The low cabinet beside the table of a tape and reel machine must be closed on top, over walls of 1.9 mm steel sheet that measure 250 mm across and 500 mm deep outside; at the left it meets a partition that runs on upward. Measured from the front left corner, a 3 kg meter stands on four feet, each 16 mm wide, at 46 and 202 mm across and at 103 and 318 mm back, and an M5 earth stud for the door's strap hangs down inside at 135 mm across and 130 mm back. Two blind rubber grommets for 12 mm holes sit at 44 and 224 mm across and 56 mm back. Hands brush the outer edges every day in a dry workshop, and 100 are needed a year.

The top has to close a box, carry 3 kg and leave no sharp edge. It is a flat plate of 250 x 500 mm, because the walls along its edges already stiffen it and folds would add nothing. DC01 sheet of 1.9 mm matches the walls, so it welds to them evenly and is coated with them.

The meter puts 3 x 9.8 / 4 = 7.4 N on each foot, at most 48 mm from a wall. Even a strip only as wide as the feet sees 7.4 x 48 / (16 x 1.9² / 6) = 37 N/mm², far below yield.

Laser cutting suits 100 a year and makes the outline and holes in one go. The upper edges are broken by 0.2 mm for the hands; the lower ones are closed in by the walls. A 5 mm hole takes the earth stud. The two 12 mm holes 56 mm from the front take the blind grommets, without which the box would stand open there.

CAD program (CadQuery, mm):

```python
"""Side top."""

import cadquery as cq

SHEET = 1.9
EDGE_BREAK = 0.2  # on cut edges that a hand meets
WIDTH = 850
DEPTH = 500
TABLE_W = 600
SIDE_TOP_HOLES = [(644, 56), (824, 56)]
SIDE_TOP_EARTH = (735, 130)

deburred = True

top = cq.Workplane("XY").box(WIDTH - TABLE_W, DEPTH, SHEET, centered=False)
if deburred:
    top = top.faces(">Z").edges().chamfer(EDGE_BREAK)

# The holes are placed by their x and y in the machine
top = (
    top.copyWorkplane(cq.Workplane("XY", origin=(-TABLE_W, 0, SHEET)))
    .pushPoints(SIDE_TOP_HOLES)
    .hole(12)
    .copyWorkplane(cq.Workplane("XY", origin=(-TABLE_W, 0, SHEET)))
    .pushPoints([SIDE_TOP_EARTH])
    .hole(5)
)

result = top
```
